In a small spring-closed brake, a fixed plate stands in front of the magnet body on three of these. Between plate and body lie a friction disc and a sliding armature, and the distance decides how far the brake opens.

What it has to do:
- Hold the plate so that disc (3.0 mm) and armature (3.8 mm) together have 0.2 mm of free travel. Nobody adjusts this later.
- Let an M4 screw through, which clamps the plate to the body.
- Guide the armature, which has open notches 7.2 mm wide at these places and must slide without sticking.
- Take the armature's turning force: 4.7 N m, shared by three on a 92 mm circle.
- Work dry, near 100 °C.

Quantity: 18,000 a year.

The length is the brake's setting: 0.2 + 3.8 + 3.0 = 7.0 mm. Turning suits this, because the ends are faced to length and square to the bore. Free-cutting bar keeps a simple part quick to make, and zinc protects it.

At 7.0 mm across it has 0.1 mm of play on each side in the armature's notch, so the armature slides but cannot turn far. The turning force is small: 4.7 N m at 46 mm radius, shared by three, is 34 N each.

The 4.1 mm bore passes the M4 screw closely and leaves a wall of 1.45 mm. The outer edges have 0.3 mm chamfers.

The model, in FreeCAD:

```python
"""Brake spacer."""

import FreeCAD as App
import Part
from FreeCAD import Vector

CHAMFER = 0.3
BRAKE_GAP = 0.2
ARMATURE_T = 3.8
DISC_T = 3
SPACER_D = 7
SPACER_BORE = 4.1
SPACER_L = BRAKE_GAP + ARMATURE_T + DISC_T


def plain_ring(outside, bore, height):
    ring = Part.makeCylinder(outside / 2, height)
    return ring.cut(Part.makeCylinder(bore / 2, height))


spacer = plain_ring(SPACER_D, SPACER_BORE, SPACER_L)
outer_edges = [
    e for e in spacer.Edges
    if isinstance(e.Curve, Part.Circle) and abs(e.Curve.Radius - SPACER_D / 2) < 1e-6
]
spacer = spacer.makeChamfer(CHAMFER, outer_edges)

result = spacer
Part.show(result)
```
